Each landing leg of a drone, a carbon tube 12 mm in outside diameter, needs a joint that grips its top and bolts into a clevis under the frame. Taking the clevis's M4 pivot bolt as datum and the leg's direction as down, a second M4 bolt sits 22.4 mm inboard and 8.3 mm up, the cheeks stand 16.2 mm apart, 22 mm over all, and reach 8 mm below the pivot, and the tube starts 5 mm below it. The foot is 209 mm down the leg, which splays 36° from upright, and a hard landing pushes it up with 300 N; with the second bolt out the leg swings up for packing, tubes are changed in the field, and 120 joints are made a year.

The landing's moment about the pivot is 300 x 209 x sin 36° = 36.9 N m, so the second bolt, 23.9 mm away, takes 1,540 N. Acetal suits this: it is light, machines cleanly and can flex to clamp the tube. I mill it from a block.

A 16 mm tongue fills the clevis and carries both bolts. The second bolt presses it with 1,540 / (4 x 16) = 24 MPa. At least 4 mm of material surrounds that hole. From 10 mm below the pivot, clear of the cheeks, the body widens to 29 mm.

The tube enters a 12 mm bore, 18 mm deep. A 1 mm slit on the outer side and an M3 cross-bolt, 9.5 mm from the tube's axis, close it. The bore's mouth is the weak place: about 54 MPa at 300 N, not far below acetal's yield of some 65 MPa.

CAD program (FreeCAD, mm):

```python
"""Leg knuckle. Its origin is the pivot; the leg leaves along -z."""

import math
import FreeCAD as App
import Part
from FreeCAD import Vector

M4 = 4
M3_CLEAR = 3.4
SIDES = (1, -1)
SLIT = 1
LEG_D = 12
LEG_SPLAY = 36
BRACKET_PIVOT, BRACKET_LOCK = (10, -19.5), (-13, -26)
TONGUE = 16
KNUCKLE_WIDTH = 29
KNUCKLE_SHOULDER = -10
KNUCKLE_END = -23
KNUCKLE_OUTLINE = [(-10, KNUCKLE_END), (14, KNUCKLE_END), (14, KNUCKLE_SHOULDER), (6, 7), (-20, 16), (-30, 12), (-28, 3), (-10, -5)]
KNUCKLE_BOLT, KNUCKLE_SLIT_ROOT, LEG_TOP = (9.5, -16.5), 5, -5


def turned(x, y, angle):
    a = math.radians(angle)
    return x * math.cos(a) - y * math.sin(a), x * math.sin(a) + y * math.cos(a)


def pierce(shape, points, d):
    for x, z in points:
        shape = shape.cut(Part.makeCylinder(d / 2, KNUCKLE_WIDTH + 2, Vector(x, -KNUCKLE_WIDTH / 2 - 1, z), Vector(0, 1, 0)))
    return shape


KNUCKLE_LOCK = turned(BRACKET_LOCK[0] - BRACKET_PIVOT[0], BRACKET_LOCK[1] - BRACKET_PIVOT[1], -LEG_SPLAY)


def knuckle_side():
    points = [Vector(x, -KNUCKLE_WIDTH / 2, z) for x, z in KNUCKLE_OUTLINE]
    side = Part.Face(Part.makePolygon(points + points[:1])).extrude(Vector(0, KNUCKLE_WIDTH, 0))
    corners = [e for e in side.Edges
               if e.BoundBox.YLength > KNUCKLE_WIDTH - 0.1 and e.CenterOfMass.z > KNUCKLE_SHOULDER + 1]
    return side.makeFillet(4.5, corners)


knuckle = knuckle_side()
knuckle = pierce(knuckle, [(0, 0), KNUCKLE_LOCK], M4 + 0.1)
knuckle = pierce(knuckle, [KNUCKLE_BOLT], M3_CLEAR)
for s in SIDES:
    knuckle = knuckle.cut(Part.makeBox(80, 10, 40, Vector(-40, s * (TONGUE / 2 + 5) - 5, KNUCKLE_SHOULDER)))
knuckle = knuckle.cut(Part.makeCylinder(LEG_D / 2, 40, Vector(0, 0, LEG_TOP - 40)))
knuckle = knuckle.cut(Part.makeBox(20, SLIT, 80, Vector(KNUCKLE_SLIT_ROOT, -SLIT / 2, -40)))

result = knuckle.removeSplitter()
Part.show(result)
```
